- What it does: closes the lower back of a toy robot and ties its side walls to two inner plates that carry the drive.
- Datum: middle of the body's lower edge; x across, h up.
- Four 3 mm plates end against its front face, centred on x = ±34.5 and ±6.3. Each has a tab 10 mm tall and 3 mm long, at h = 16.5, that grips lengthwise.
- The inner plates also run out to the rear, below, as a tail. Where it passes this part the tail is 15.6 mm wide over both plates, and its top is at h = 6.0.
- A hinged door hangs above, with its lower edge at h = 29.2; it must swing freely.
- The tail's roller carries about 0.5 N.
- Pushed on by hand from behind, without glue.
- 20,000 a year.

Pushed on from behind, the plate has to take four tabs at once and pass over the tail. Laser-cut 3 mm plywood suits that: four slots and a notch in one flat outline.

The slots are 10 mm tall, for the tabs' grip, and 3.2 mm wide, so a thick sheet still enters. A width of 78 mm leaves 2.9 mm of wood outside the outer slots.

The notch is open at the bottom, so the plate can come on after the tail is in place. It measures 16.6 × 6.5 mm, which clears the tail by 0.5 mm at each side and on top. The upper edge lies at 28.5 mm, 0.7 mm under the door. The lower corners are rounded to 3 mm for small hands.

CAD program (CadQuery, mm):

```python
"""Rear plate."""

import cadquery as cq

T = 3
TAB = 10
SLOT_PLAY = 0.2  # room for a thick sheet
SLOT_W = T + SLOT_PLAY
CORNER = 3
BODY_W = 78
INSIDE_W = 66
WALL_X = (INSIDE_W + T) / 2  # middle of a wall
REAR_TAB_H = 16.5
REAR_PLATE_H = 28.5
GEAR_L = 6  # over the boss
SPACER_L = 3
END_PLAY = 0.6  # of the axle, the idler and the tail roller: each fills the gap between the gear plates but for this
GEAR_GAP = GEAR_L + SPACER_L + END_PLAY
PLATE_X = (GEAR_GAP + T) / 2  # middle of a gear plate
PIN_L = GEAR_GAP + 2 * T
TAIL_NOTCH_W = PIN_L + 1
TAIL_NOTCH_H = 6.5
UP = (True, False, False)

plate = cq.Workplane("XY").box(BODY_W, REAR_PLATE_H, T, centered=UP).edges("|Z").edges("<Y").fillet(CORNER)
slots = (
    cq.Workplane("XY")
    .pushPoints([(x, REAR_TAB_H) for x in (-WALL_X, -PLATE_X, PLATE_X, WALL_X)])
    .rect(SLOT_W, TAB)
    .extrude(T)
)
tail_notch = cq.Workplane("XY").box(TAIL_NOTCH_W, TAIL_NOTCH_H, T, centered=UP)  # for the tail

result = plate.cut(slots).cut(tail_notch)
```
